This body shell rests on the wearer's right shoulder, reaches down chest and back, and carries a recording arm of about 1.4 kg that people may push with 70 N. Take x inboard from the shoulder centre and s along the sheet from its front or rear hem, both hems 120 mm below the centre.

A 46 mm wide plate sits on top, 114 mm above the centre, held by four M4 screws on 40 × 25 mm centred at x = 50. Rivets of 4 mm join a doubling sheet below (front: x 81, s 115; 96, 112; 77 and 97, 174; rear: 95, 115; 97, 174), a lacing strip (front: 138, 106; 135, 21), two back ties (rear: 133, 28; 141, 105) and a strap (rear: 100, 37). The strap's other end has a 3 mm headed stud that must unhook by hand at front x 120, s 40. Indoor use next to the body; five a year.

The shell must be stiff under the plate yet give on the body, and five a year pays for no mould. I cut it flat from 3 mm polypropylene by laser and bend it hot over a form, with every hole already in the blank.

The bends all run crosswise: 112 mm radius at chest and back, 65 mm at the shoulder. They leave a flat about 49 mm long on top, so the plate beds over its whole 46 mm width. There the sheet runs from x = 20 to 90, which keeps the outer screws 10 mm from the edge. Lower down it widens inboard to reach the lacing and the back ties.

The stud enters a 7 mm hole at x = 135 and slides along a 3.4 mm slot to x = 120. A 2.7 mm waist holds it there, and a slit on each side lets the waist spring open. The snap force, perhaps 20 N, is to be tested. Three small holes near the front hem and the lower of two slots ventilate the sheet. The hole at x = 87, s = 148 is shut by the doubling sheet, and the upper slot opens onto the closed-cell foam that lines the arch, so neither airs the body.

The part in CadQuery (millimetres):

```python
"""Right shell."""

import math
import cadquery as cq

PAD_SPLAY = 6  # each shell leans out from the middle plane
SHOULDER_SPAN = 364  # between the shoulder centres
LINK_T = 4
M3_CLEAR = 3.4
GAP = 6  # between the plate on the shell and the arm's first link above it
TOP = 128  # shoulder centre to the top of that link
MOUNT_HOLES = [(x, y) for x in (30, 70) for y in (-12.5, 12.5)]  # four M4 on 40 x 25
M4_CLEAR = 4.5
SHELL_T = 3
PAD_DEPTH, PAD_HEM, PAD_KNEE, PAD_CROWN = 112, -120, 46, 54
PAD_TOP = TOP - GAP - 2 * LINK_T - SHELL_T / 2
CHEST_R, ARCH_R = 112, 65
OUTER_EDGE = [(84, 0, 22), (74, 66, 300), (66, 128, 200), (46, 188, 200), (20, 240, 70)]  # x, s, corner radius
NECK_EDGE = [(152, 0, 14), (158, 70, 200), (157, 112, 25), (124, 163, 200), (104, 205, 200), (90, 262, 100)]
BACK_OUTER_EDGE = [(86, 0, 22), (82, 205, 40), (20, 256, 40)]  # s from the rear end
BACK_NECK_EDGE = [(150, 0, 20), (152, 165, 30), (110, 208, 60), (90, 262, 100)]
RIVET_HOLE = 4.2
ARCH_RIVETS = [(81, 115), (96, 112)]
HINGE_S, HINGE_RIVET, SPARE_RIVET = 174, 97, 77
BACK_RIVET = (95, 115)
LACE_RIVETS = [(138, 106), (135, 21)]
VENT_D, VENTS = 6, [(87, 148), (97, 14), (110, 10), (126, 9)]
VENT_SLOTS = [(108, 126, 52, 3), (91, 79, 36, 4)]  # x, s, length, width
BUCKLE_S, STUD_X, KEYHOLE_X, KEYHOLE_D = 40, 120, 135, 7
KEYHOLE_NECK, NECK_AT, NECK_R = 2.7, 3.5, 8  # the 3 mm stud snaps past this waist, with about 20 N
KEYHOLE_SLIT, SLIT_OFF = (30, 2.2), 7.5  # a slit on each side lets the waist spring open
BACK_LINK_SPAN = 80
BACK_LINK_S = (28, 105)
STRAP_ANCHOR = 100
STRAP_DROOP = 9  # each strap slopes down from its stud


def outline(corners):
    """A closed wire through corners (x, y, radius)."""
    flat = cq.Workplane("XY")
    for i, (x, y, radius) in enumerate(corners):
        corner = cq.Vector(x, y, 0)
        back = (cq.Vector(*corners[i - 1][:2], 0) - corner).normalized()
        ahead = (cq.Vector(*corners[(i + 1) % len(corners)][:2], 0) - corner).normalized()
        half = back.getAngle(ahead) / 2
        start = corner + back * (radius / math.tan(half))
        middle = corner + (back + ahead).normalized() * (radius / math.sin(half) - radius)
        end = corner + ahead * (radius / math.tan(half))
        flat = flat.lineTo(start.x, start.y) if i else flat.moveTo(start.x, start.y)
        flat = flat.threePointArc((middle.x, middle.y), (end.x, end.y))
    return flat.close()


def chords(wire):
    spots = [[p.toTuple() for p in edge.positions([n / 60 for n in range(61)])] for edge in wire.Edges()]
    return [pair for row in spots for pair in zip(row, row[1:])]


def across(pairs, s):
    """From where to where an outline reaches in x, at y = s."""
    hits = [a[0] + (b[0] - a[0]) * (s - a[1]) / (b[1] - a[1]) for a, b in pairs if (a[1] <= s) != (b[1] <= s)]
    return min(hits), max(hits)


class Fold:
    """A sheet bent about axes along X. Its middle line runs from (y, z) through corners (y, z, radius) to (y, z).
    In the flat, x stays x and s is the length along the sheet."""

    def __init__(self, thickness, *points):
        self.thickness = thickness
        legs = list(zip(points, points[1:]))
        headings = [math.degrees(math.atan2(b[1] - a[1], b[0] - a[0])) for a, b in legs]
        turns = [0, *((b - a + 180) % 360 - 180 for a, b in zip(headings, headings[1:])), 0]
        setback = [p[2] * math.tan(math.radians(abs(turn) / 2)) if turn else 0 for p, turn in zip(points, turns)]
        self.runs, self.length = [], 0  # start, length, place, radius, angle
        place = cq.Location((0, points[0][0], points[0][1]), (1, 0, 0), headings[0])
        for i, (a, b) in enumerate(legs):
            pieces = [(math.dist(a[:2], b[:2]) - setback[i] - setback[i + 1], 0, 0)]
            if turn := turns[i + 1]:
                pieces.append((math.radians(abs(turn)) * b[2], b[2], turn))
            for length, radius, angle in pieces:
                self.runs.append((self.length, length, place, radius, angle))
                self.length += length
                place = self.at(self.length)

    def at(self, s, x=0, height=0):
        """A place on the sheet: x across, y along, z square to it."""
        start, length, place, radius, angle = [run for run in self.runs if run[0] <= max(s, 0)][-1]
        if angle:
            centre = math.copysign(radius, angle)
            turned = cq.Location((0, 0, centre), (1, 0, 0), (s - start) / length * angle)
            return place * turned * cq.Location((x, 0, height - centre))
        return place * cq.Location((x, s - start, height))

    def bend(self, flat):
        """The flat outline as a sheet, bent up."""
        t, solids = self.thickness, []
        pairs = chords(flat.val())
        plate = flat.extrude(t).translate((0, 0, -t / 2))
        for start, length, place, radius, angle in self.runs:
            if not angle:
                strip = cq.Workplane("XY").box(400, length, 2 * t).translate((0, start + length / 2, 0))
                flush = place * cq.Location((0, -start, 0))
                solids += [solid.moved(flush) for solid in plate.intersect(strip).solids().vals()]
                continue
            count = 4 + round(length / 6)
            sections = []
            for n in range(count + 1):
                s = start + length * n / count
                x0, x1 = across(pairs, min(max(s, start + 1e-5), start + length - 1e-5))
                w = (x1 - x0) / 2
                corners = [(w, 0, t / 2), (w, 0, -t / 2), (-w, 0, -t / 2), (-w, 0, t / 2)]
                section = cq.Wire.makePolygon([cq.Vector(*c) for c in corners], close=True)
                sections.append(section.moved(self.at(s, (x0 + x1) / 2)))
            solids.append(cq.Solid.makeLoft(sections))
        return cq.Workplane(obj=solids[0].fuse(*solids[1:], tol=1e-3))

    def drill(self, x, s, diameter):
        """The cutter for a round hole, square to the sheet."""
        deep = self.thickness + diameter / 10 + 0.2
        return cq.Workplane(cq.Plane(self.at(s, x, -deep / 2))).circle(diameter / 2).extrude(deep).val()

    def mill(self, x, s, length, width):
        """The cutter for a slot along the sheet."""
        deep = self.thickness + length / 10 + 0.2
        return cq.Workplane(cq.Plane(self.at(s, x, -deep / 2))).slot2D(length, width, 90).extrude(deep).val()


def toward(start, length, heading):
    return start[0] + length * math.cos(math.radians(heading)), start[1] + length * math.sin(math.radians(heading))


SHELL = Fold(SHELL_T, (-PAD_DEPTH, PAD_HEM), (-PAD_DEPTH, PAD_KNEE, CHEST_R), (-PAD_CROWN, PAD_TOP, ARCH_R),
             (PAD_CROWN, PAD_TOP, ARCH_R), (PAD_DEPTH, PAD_KNEE, CHEST_R), (PAD_DEPTH, PAD_HEM))
CREST = SHELL.length / 2


def rear(x, s, *more):
    return (x, SHELL.length - s, *more)


def back_link_rivet(s):
    """Both back links have one length."""
    splay = math.radians(PAD_SPLAY)
    return rear(((SHOULDER_SPAN - BACK_LINK_SPAN) / 2 + (PAD_HEM + s) * math.sin(splay)) / math.cos(splay), s)


def on_strap(x):
    """The place on a shell that lies under x of its strap, which slopes down from the stud."""
    return toward((STUD_X, BUCKLE_S), x - STUD_X, STRAP_DROOP)


def stiffener_rivets():
    return [*ARCH_RIVETS, rear(*BACK_RIVET), (SPARE_RIVET, HINGE_S), (HINGE_RIVET, HINGE_S), rear(HINGE_RIVET, HINGE_S)]


def shell_outline():
    return outline([*NECK_EDGE, *[rear(*p) for p in BACK_NECK_EDGE[::-1]], *[rear(*p) for p in BACK_OUTER_EDGE], *OUTER_EDGE[::-1]])


def keyhole():
    """The cutter for the keyhole and its two slits."""
    deep = SHELL_T + 1
    under = cq.Workplane(cq.Plane(SHELL.at(BUCKLE_S, 0, -deep / 2)))
    middle = (STUD_X + KEYHOLE_X) / 2
    necks = [(STUD_X + NECK_AT, way * (KEYHOLE_NECK / 2 + NECK_R)) for way in (-1, 1)]
    return (
        under.pushPoints([(middle, 0)])
        .slot2D(KEYHOLE_X - STUD_X + M3_CLEAR, M3_CLEAR)  # the strap's stud hooks in here
        .extrude(deep)
        .cut(under.pushPoints(necks).circle(NECK_R).extrude(deep))
        .union(under.pushPoints([(KEYHOLE_X, 0)]).circle(KEYHOLE_D / 2).extrude(deep))
        .union(under.pushPoints([(middle, -SLIT_OFF), (middle, SLIT_OFF)]).slot2D(*KEYHOLE_SLIT).extrude(deep))
    )


rivets = [*stiffener_rivets(), *LACE_RIVETS, *map(back_link_rivet, BACK_LINK_S), rear(*on_strap(STRAP_ANCHOR))]
holes = [SHELL.drill(x, s, RIVET_HOLE) for x, s in rivets]
holes += [SHELL.drill(x, CREST + y, M4_CLEAR) for x, y in MOUNT_HOLES]
holes += [SHELL.drill(x, s, VENT_D) for x, s in VENTS]
holes += [SHELL.mill(*slot) for slot in VENT_SLOTS]
holes += keyhole().solids().vals()

result = SHELL.bend(shell_outline()).cut(cq.Compound.makeCompound(holes))
```
